- Left hip of a walking-rehabilitation frame: ties harness, support arm and thigh joint together.
- Datum: the hip axis at the plate's patient-side face; rearward and up are positive.
- Thigh joint: bearing 40 mm outside, 17.5 mm wide, loaded from outside. A 6 mm stop pin stands 26 mm from the axis, 60° up from rearward.
- Support arm: steel, 36 × 12 mm, level, ends 78 mm rearward; its outer face is 10.5 mm outward of the datum. An 8 mm pin crosses it at 103 mm.
- Harness: three M6 threads 20 mm rearward, 69, 139 and 209 mm up; its face is 8 mm outward.
- Angle sensor: on a 26 × 46 × 3 mm plate 54.2 mm rearward, adjustable for belt tension; the belt runs outside.
- Screwed-on covers and a circuit board, all M3. Outside, level with the axis: pivot and belt cover 25 mm forward and 32 mm rearward, board 78 and 120 mm rearward. Patient's side: sensor cover 56.4 mm rearward, 28 mm up and down. The sensor's plate has its own two M3, 17 mm up and down.
- Loads: 441 N at the harness; 98 N m tilting the bearing in a stumble.
- 20 a year.

Everything here has to keep its place from one axis, so I mill the plate from 6061 and powder-coat it with the fits masked.

The bearing sets the thickness. In 20 mm its 17.5 mm seat leaves a 2.5 mm lip, bored to 35 mm, for the outer ring to rest on. The body is a 33 mm radius round the pivot, running into a tail 128 mm long.

The arm lies in a seat 10.5 mm deep and 36.6 mm high. A 12 mm arm stands 1.5 mm out of it, so a clamp across the seat presses on the arm, not on the plate. Four M5 threads hold that clamp, and a pressed 8 mm pin keeps the arm from pulling out.

The upright narrows from 48 mm at its foot to 36 mm at the top, and is thinned to 12 mm from the patient's side, which brings its face to the harness. The sensor's plate sits in a pocket 7 mm deep, 30.6 mm long, so it can shift about 2 mm either way to set the belt.

The model, in build123d:

```python
"""Left hip plate."""

import math
from functools import cache
from build123d import *

SIDES = (-1, 1)  # the two signs of a mirrored pair
Z = Vector(0, 0, 1)
PITCH = {3: 0.5, 4: 0.7, 5: 0.8, 6: 1, 8: 1.25, 10: 1.5, 12: 1.75}
CLEAR = {3: 3.4, 4: 4.5, 5: 5.5, 6: 6.6, 8: 9, 10: 11, 12: 13}
PRESS = 0.02
SENSOR_HOLES = 21
ARM_H = 36
ARM_T = 12
HIP_RANGE = (-30, 90)
HIP_T = 20
HIP_R = 33
HIP_TAIL = 128
UPRIGHT_X, UPRIGHT_W, UPRIGHT_T, UPRIGHT_TOP, HARNESS_SCREWS = 20, 36, 12, 230, (69, 139, 209)
ARM_END = 78
SEAT_W = ARM_H + 0.6
GROOVE_DEPTH = ARM_T - 1.5
CLAMP_SCREWS, ARM_PIN_X, ARM_PIN = [(x, y) for x in (88, 118) for y in (-23.5, 23.5)], 103, 8
PIVOT_BEARING = 40
PIVOT_BEARING_W = 17.5
PIVOT_SHOULDERS = (22, 35)
STOP_R = 26
STOP_PIN = 6
STOP_ANGLE = 90 - sum(HIP_RANGE) / 2
POT_X = 54.2
POT_SCREW_Y = 17
BLOCK = (26, 46, 3)
POT_SUNK = 7
POT_CAP_X = 56.4
POT_CAP_SCREW_Y = 28
HIP_COVER_SCREWS = (-25, 32)
CASE_X = 99


def polygon(points):
    """A face through corners (x, y) or (x, y, radius)."""
    spots, ends = [Vector(*p[:2]) for p in points], []
    for k, p in enumerate(points):
        here = spots[k]
        if len(p) < 3 or not p[2]:
            ends.append((here, None, here))
            continue
        a, b = (spots[k - 1] - here).normalized(), (spots[(k + 1) % len(spots)] - here).normalized()
        half = math.acos(a.dot(b)) / 2
        run = p[2] / math.tan(half)
        ends.append((here + a * run, here + (a + b).normalized() * (p[2] / math.sin(half) - p[2]), here + b * run))
    edges = []
    for (start, middle, end), following in zip(ends, ends[1:] + ends[:1]):
        if middle is not None:
            edges.append(Edge.make_three_point_arc(start, middle, end))
        if (following[0] - end).length > 1e-6:
            edges.append(Edge.make_line(end, following[0]))
    face = Face(Wire(edges))
    return face if face.normal_at().Z > 0 else -face


def outline(points, mode=Mode.ADD):
    add(polygon(points), mode=mode)


def corners(u0, u1, v0, v1, r=0):
    return [(u0, v0, r), (u1, v0, r), (u1, v1, r), (u0, v1, r)]


def polar(r, angle):
    return r * math.cos(math.radians(angle)), r * math.sin(math.radians(angle))


def rod(points, way, d, length, mode=Mode.ADD):
    add([Solid.make_cylinder(d / 2, length, Plane(origin=p, z_dir=way)) for p in points], mode=mode)


def block(x0, x1, y0, y1, z0, z1, r=0, mode=Mode.ADD):
    extrude(Pos(0, 0, z0) * polygon(corners(x0, x1, y0, y1, r)), amount=z1 - z0, dir=Z, mode=mode)


def drill(points, way, d, depth):
    rod(points, way, d, depth, Mode.SUBTRACT)


def blind_thread(points, way, m, depth):
    """A tapped hole, with its core drilled three pitches deeper."""
    drill(points, way, m, depth)
    drill(points, way, round(m - PITCH[m] + 0.01, 1), depth + 3 * PITCH[m])


def sink(points, way, mouth, d):
    """A 90 degree countersink or lead-in at the mouth of a hole."""
    add([Solid.make_cone(mouth / 2, d / 2, (mouth - d) / 2, Plane(origin=p, z_dir=way)) for p in points], mode=Mode.SUBTRACT)


def hollow_corners(sketch, near):
    return [sketch.vertices().sort_by_distance(p)[0] for p in near]


@cache
def make_left_hip_plate():
    """Origin on the hip axis, in the inner face; y is up. It houses the pivot and rises to the harness."""
    front, rear = UPRIGHT_X - UPRIGHT_W / 2, UPRIGHT_X + UPRIGHT_W / 2
    with BuildPart() as plate:
        with BuildSketch() as sketch:
            Circle(HIP_R)
            outline([(0, -HIP_R), (HIP_TAIL, -HIP_R, 8), (HIP_TAIL, HIP_R, 8), (rear + 6, HIP_R, 12), (rear, UPRIGHT_TOP, 14), (front, UPRIGHT_TOP, 14), (front - 8, 0)])
            fillet(hollow_corners(sketch, [(front - 7, HIP_R)]), 12)
        extrude(amount=HIP_T)
        block(-HIP_R, HIP_TAIL, HIP_R + 15, UPRIGHT_TOP, 0, HIP_T - UPRIGHT_T, mode=Mode.SUBTRACT)
        block(ARM_END - 6, HIP_TAIL + 10, -SEAT_W / 2, SEAT_W / 2, 0, GROOVE_DEPTH, 5.5, Mode.SUBTRACT)  # seat of the support arm
        drill([(ARM_PIN_X, 0)], Z, ARM_PIN - PRESS, HIP_T)  # for the pin that keeps the plate on the arm
        drill([polar(STOP_R, STOP_ANGLE)], Z, STOP_PIN - PRESS, HIP_T)  # for the stop pin
        with BuildSketch():
            with Locations((POT_X, 0)):
                RectangleRounded(BLOCK[0] + 4.6, BLOCK[1] + 0.6, 5.3)  # the sensor block slides in here
        extrude(amount=POT_SUNK, mode=Mode.SUBTRACT)
        with BuildSketch():
            with Locations((POT_X, 0)):
                SlotOverall(24, 20)
        extrude(amount=HIP_T, mode=Mode.SUBTRACT)
        drill([(0, 0)], Z, PIVOT_SHOULDERS[1], HIP_T)
        drill([(0, 0, HIP_T)], -Z, PIVOT_BEARING - PRESS, PIVOT_BEARING_W)
        sink([(0, 0, HIP_T)], -Z, PIVOT_BEARING + 0.6, PIVOT_BEARING - PRESS)
        drill([(UPRIGHT_X, y) for y in HARNESS_SCREWS], Z, CLEAR[6], HIP_T)
        drill(CLAMP_SCREWS, Z, 5, HIP_T)
        drill([*[(POT_X, s * POT_SCREW_Y) for s in SIDES], *[(CASE_X + s * SENSOR_HOLES, 0) for s in SIDES]], Z, 3, HIP_T)
        blind_thread([(POT_CAP_X, s * POT_CAP_SCREW_Y, 0) for s in SIDES], Z, 3, 7)
        blind_thread([(x, 0, HIP_T) for x in HIP_COVER_SCREWS], -Z, 3, 8)
    return plate.part


result = make_left_hip_plate()
```
